Nine cables and hoses, in a bundle 55 mm across, pass down through the greased swivel gearbox of a robot, and this piece keeps the grease away from them; the yearly need is 300. Taking the turret's upper face as zero, it is held in a Ø72 bore that runs from 0 to −12 mm, passes a gear with a Ø75 bore between −15 and −104 mm that spins round it at up to 825 rpm, and ends in a fixed 70 × 90 × 10 lip seal between −177 and −187 mm. It turns with the turret, at no more than 25 rpm in the seal, and at its lower mouth the cables need a bought edge bush with a 2.5 mm wall.

The seal fixes the outside at Ø70, and the bundle with its bush needs at least Ø60 inside. A Ø62 bore leaves a wall of 4 mm, stiff enough to turn over a length of almost 200 mm. The outside clears the spinning gear by 2.5 mm all round.

At 25 rpm the seal lip rubs at only 0.09 m/s, so plain C45 will do, without hardening. Turning leaves a fine thread that would carry grease past the lip, so the band from −175 to −188 mm is plunge-ground afterwards, to Ra 0.2 to 0.8 µm. The piece is turned from thick tube, which saves boring out most of the metal.

The top 12 mm is Ø72.08, a press fit of 0.08 mm in the turret. A sharp lower edge would shave the bore on the way in, so below the fit there is a lead-in 2 mm long at 15°, down to Ø71. This costs no grip, as the turret's bore ends at −12 mm. A Ø78 collar, 6 mm high, stops it at the upper face and sets its depth. The lower end reaches −192 mm, 5 mm past the seal, so the lip never runs near the edge. A chamfer of 0.8 mm at that end would be too small to lead it into the seal: it would narrow the end to Ø68.35, where the lip needs about Ø66, and the lip could fold over as the turret is lowered. So the end tapers to Ø66 over 3.5 mm, at just under 30° to the axis, and the taper still starts 1.5 mm below the seal. The edge bush has a Ø68 flange, which would meet the lip ahead of the taper, so it is pushed in from below once the turret is down.

The model, in build123d:

```python
"""Cable sleeve."""

import math
from collections import namedtuple
from build123d import *

ROOF = (272, 300)
SLEEVE_D, SLEEVE_BORE, SLEEVE_END, SLEEVE_SEAT, SLEEVE_COLLAR = 70, 62, 108, (72, 14), (78, 6)
SEAL_LEAD, SEAT_LEAD = (66, 3.5), (71, 2)  # small end and length of the tapers that lead the sleeve into its seal and into the turret
SLOT_LEAD = 0.3
BACKLASH = 0.04
STUB = 0.85
TIGHT = 0.04
PITCH = {3: 0.5, 4: 0.7, 5: 0.8, 6: 1, 8: 1.25, 10: 1.5, 12: 1.75, 16: 2, 20: 2.5}
DRILL_POINT = 140
WAYS = {"+X": Vector(1, 0, 0), "-X": Vector(-1, 0, 0), "+Y": Vector(0, 1, 0), "-Y": Vector(0, -1, 0), "+Z": Vector(0, 0, 1), "-Z": Vector(0, 0, -1)}


def cos(degrees):
    return math.cos(math.radians(degrees))


def sin(degrees):
    return math.sin(math.radians(degrees))


def toward(up):
    return WAYS[up] if isinstance(up, str) else up


def facing(up, point=(0, 0, 0)):
    """The plane through a point that looks the way of up."""
    return Plane(origin=point, x_dir=WAYS["+Y" if up[1] == "X" else "+X"] if isinstance(up, str) else None, z_dir=toward(up))


def spot(axis, u, v, h):
    """The point at h along an axis; u and v are the other two coordinates, in order."""
    return {"X": (h, u, v), "Y": (u, h, v), "Z": (u, v, h)}[axis]


def spaced(count, first=0):
    return [first + 360 * k / count for k in range(count)]


def corners(width, height, r=0, at=(0, 0)):
    return [(at[0] + su * width / 2, at[1] + sv * height / 2, r) for su, sv in ((1, 1), (-1, 1), (-1, -1), (1, -1))]


def outline(points, place):
    """A face through corners (u, v) or (u, v, radius); place turns each into a point."""
    face = Face(Wire.make_polygon([place(*p[:2]) for p in points]))
    for p in points:
        if len(p) > 2 and p[2]:
            face = face.fillet_2d(p[2], [face.vertices().sort_by_distance(place(*p[:2]))[0]])
    return face


def slab(axis, start, end, points, draft=0, edge=0, mode=Mode.ADD):
    """Extrudes an outline from start to end along an axis; it narrows by draft, and its far edge is rounded."""
    way = WAYS[("+" if end > start else "-") + axis]
    face = outline(points, lambda u, v: spot(axis, u, v, start))
    with BuildPart(mode=Mode.PRIVATE) as prism:
        extrude(face if face.normal_at().dot(way) > 0 else -face, abs(end - start), dir=way, taper=draft)
        if edge:
            fillet(prism.faces().sort_by(Axis((0, 0, 0), way))[-1].edges(), edge)
    add(prism.part, mode=mode)


def turned(axis, profile, at=(0, 0), mode=Mode.ADD):
    """Revolves a profile of (radius, height) corners about an axis."""
    revolve(outline(profile, lambda r, h: spot(axis, at[0] + r, at[1], h)), Axis(spot(axis, *at, 0), WAYS["+" + axis]), mode=mode)


def walk(steps):
    """The corners of (diameter, from, to) steps; a gap between two steps is a taper."""
    return list(dict.fromkeys((d / 2, z) for d, a, b in steps for z in (a, b)))


def stepped(outside, inside=(), lead=0.5):
    """The profile of a turned piece from steps in rising order. Each square convex corner beyond a radius of 4.5 is chamfered by lead, if both its sides are longer than twice that."""
    points = walk(outside) + (walk(inside)[::-1] or [(0, outside[-1][2]), (0, outside[0][1])])
    points = [p for p, q in zip(points, points[1:] + points[:1]) if p != q]
    profile = []
    for before, p, after in zip(points[-1:] + points[:-1], points, points[1:] + points[:1]):
        a, b = Vector(*before) - Vector(*p), Vector(*after) - Vector(*p)
        if p[0] > 4.5 and b.cross(a).Z > 0 and min(a.length, b.length) > 2 * lead and abs(a.dot(b)) < 1e-6:
            profile += [tuple(Vector(*p) + e.normalized() * lead)[:2] for e in (a, b)]
        else:
            profile.append(p)
    return profile


Holes = namedtuple("Holes", "name up points d depth kind rise fine", defaults=("drill", 0, 0))  # kind: drill, flat, tap or ream; rise: metal above the points; fine: a fine pitch
Seat = namedtuple("Seat", "name up floor d rise lead core", defaults=(0, 0))  # a round face or bore; lead: the height of its chamfered mouth; core: what stays in its middle
Pad = namedtuple("Pad", "name up floor size rise r")  # a face or pocket with corners of radius r
Slot = namedtuple("Slot", "name up floor size rise along")  # round-ended, with a chamfered mouth; size: width and length


def drilled(holes):
    """Diameter and depth of the drill that opens these holes."""
    if holes.kind == "tap":
        pitch = holes.fine or PITCH[holes.d]
        return round(holes.d - pitch, 2), holes.depth + 2 * pitch
    return (holes.d - 0.3, holes.depth + 1) if holes.kind == "ream" else (holes.d, holes.depth)


def machine(cuts):
    """Takes the seats, pads and holes out of the piece in hand."""
    tools = []
    for cut in cuts:
        with BuildPart(mode=Mode.PRIVATE) as tool:
            if isinstance(cut, Pad):
                slab("Z", 0, cut.rise, corners(*cut.size, cut.r))
            elif isinstance(cut, Slot):
                with BuildSketch():
                    SlotOverall(*cut.size[::-1], rotation=facing(cut.up).x_dir.get_signed_angle(cut.along, WAYS[cut.up]))
                extrude(amount=cut.rise - SLOT_LEAD)
                extrude(tool.faces().sort_by(Axis.Z)[-1], 2 * SLOT_LEAD, taper=-45)
            elif isinstance(cut, Seat):
                r, mouth = cut.d / 2, [(cut.d / 2, cut.lead - 0.8), (cut.d / 2 + 0.8, cut.lead), (cut.d / 2, cut.lead + 0.01)] * bool(cut.lead)
                turned("Z", [(cut.core / 2, 0), (r, 0), *mouth, (r, cut.rise), (cut.core / 2, cut.rise)])
            else:
                d, depth = drilled(cut)
                tip = 0 if cut.kind == "flat" else d / 2 / math.tan(math.radians(DRILL_POINT / 2))
                below = [(d / 2, -cut.depth), (d / 2, -depth)] * (d != cut.d)
                turned("Z", [(0, cut.rise + 0.5), (cut.d / 2, cut.rise + 0.5), (cut.d / 2, -cut.depth), *below, (0, -depth - tip)])
        tools += [tool.solid().moved(facing(cut.up, p).location) for p in (cut.points if isinstance(cut, Holes) else [cut.floor])]
    add(tools, mode=Mode.SUBTRACT)


def involute(module, teeth, radius, backlash):
    """Half the angle, in radians, that a 20 degree tooth takes at a radius."""
    pitch = module * teeth / 2
    roll = lambda r: math.tan(a := math.acos(min(1, pitch * cos(20) / r))) - a
    return (math.pi * module / 2 - backlash) / (2 * pitch) + roll(pitch) - roll(radius)


def spur_teeth(module, teeth, start, end, mode=Mode.SUBTRACT):
    """Cuts the gaps of a spur gear whose first tooth points along X."""
    pitch = module * teeth / 2
    root, tip = pitch - 1.25 * module, pitch + module
    foot = max(root, pitch * cos(20))
    radii = [foot + (tip + 0.2 - foot) * t for t in (0, 0.15, 0.5, 1)]
    side = lambda r, way: Vector(r, 0, start).rotate(Axis.Z, way * math.degrees(math.pi / teeth - involute(module, teeth, r, BACKLASH)))
    flanks = [Edge.make_spline([side(r, way) for r in radii]) for way in (1, -1)]
    floor = [side(r, way) for r, way in [(foot, 1), *[(root, 1), (root, -1)] * (root < foot), (foot, -1)]]
    mouth = [side(radii[-1], 1), Vector(tip + 2, 0, start), side(radii[-1], -1)]
    gap = Face(Wire([*flanks, *[Edge.make_line(a, b) for run in (floor, mouth) for a, b in zip(run, run[1:])]]))
    with PolarLocations(0, teeth, 180 / teeth):
        add(Solid.extrude(gap, (0, 0, end - start)), mode=mode)


def spline_bore(module, teeth):
    """The corners of the broached bore that takes a hobbed spline whose first tooth points along X."""
    radii = [module * (teeth / 2 + height) for height in (-0.9, -0.45, 0, 0.55, 1.15)]
    flank = [(r, math.degrees(involute(module, teeth, r, 0))) for r in radii]
    return [(r * cos(a + way * half), r * sin(a + way * half)) for a in spaced(teeth) for way in (-1, 1) for r, half in flank[::-way]]


def mitre_gap(gear):
    """The corners of one gap at the heel, round from one tip to the other; the gap lies on X."""
    teeth, r = gear.teeth / cos(45), gear.module * gear.teeth / 2
    pitch = gear.module * teeth / 2
    flank = []
    for height in (STUB + 0.15, 0.6, 0.3, 0, -0.25, -0.5, -STUB - 0.2):
        radius = pitch + height * gear.module
        angle = math.pi / teeth - involute(gear.module, teeth, radius, BACKLASH)
        h = radius * math.cos(angle) - pitch
        flank.append(Vector(r + h * sin(45), radius * math.sin(angle), r - h * cos(45)))
    return [*flank, *[Vector(p.X, -p.Y, p.Z) for p in reversed(flank)]]


MITRE_RUN = (0.5, 1.1)


def mitre_teeth(gear):
    """Cuts straight teeth that run to the apex; the first tooth points along X."""
    gap = Solid.make_loft([Wire.make_polygon([p * share for p in mitre_gap(gear)]) for share in MITRE_RUN], ruled=True)
    with PolarLocations(0, gear.teeth, 180 / gear.teeth):
        add(gap, mode=Mode.SUBTRACT)


def keyway(width, to, start, end, mode=Mode.SUBTRACT):
    """A keyway along Z, on the side of +X."""
    slab("Z", start, end, corners(to, width, at=(to / 2, 0)), mode=mode)


def slots(seats):
    """Cuts round-ended slots that run along Z."""
    for seat in seats:
        with BuildSketch(facing(seat.up, seat.floor), mode=Mode.PRIVATE) as shape:
            SlotOverall(seat.size[1], seat.size[0], rotation=90)
        extrude(shape.sketch, seat.rise, dir=WAYS[seat.up], mode=Mode.SUBTRACT)


SLEEVE_LENGTH = ROOF[1] - SLEEVE_END
CABLE_SLEEVE = stepped([(SEAL_LEAD[0], -SLEEVE_LENGTH, -SLEEVE_LENGTH), (SLEEVE_D - 0.05, SEAL_LEAD[1] - SLEEVE_LENGTH, -SLEEVE_SEAT[1]),
                        (SEAT_LEAD[0], -SLEEVE_SEAT[1], -SLEEVE_SEAT[1]), (SLEEVE_SEAT[0] + 2 * TIGHT, SEAT_LEAD[1] - SLEEVE_SEAT[1], 0), (SLEEVE_COLLAR[0], 0, SLEEVE_COLLAR[1])],
                       [(SLEEVE_BORE, -SLEEVE_LENGTH, SLEEVE_COLLAR[1])], 0.8)
profile = CABLE_SLEEVE
gears = ()
keyways = ()
cuts = ()
seats = ()
mitre = None
socket = None

with BuildPart() as piece:
    turned("Z", profile)
    for gear in gears:
        spur_teeth(*gear)
    if mitre:
        mitre_teeth(mitre)
    if socket:
        slab("Z", *socket[2:], spline_bore(*socket[:2]), mode=Mode.SUBTRACT)
    for way in keyways:
        keyway(*way)
    slots(seats)
    if cuts:
        machine(cuts)

result = piece.part
```
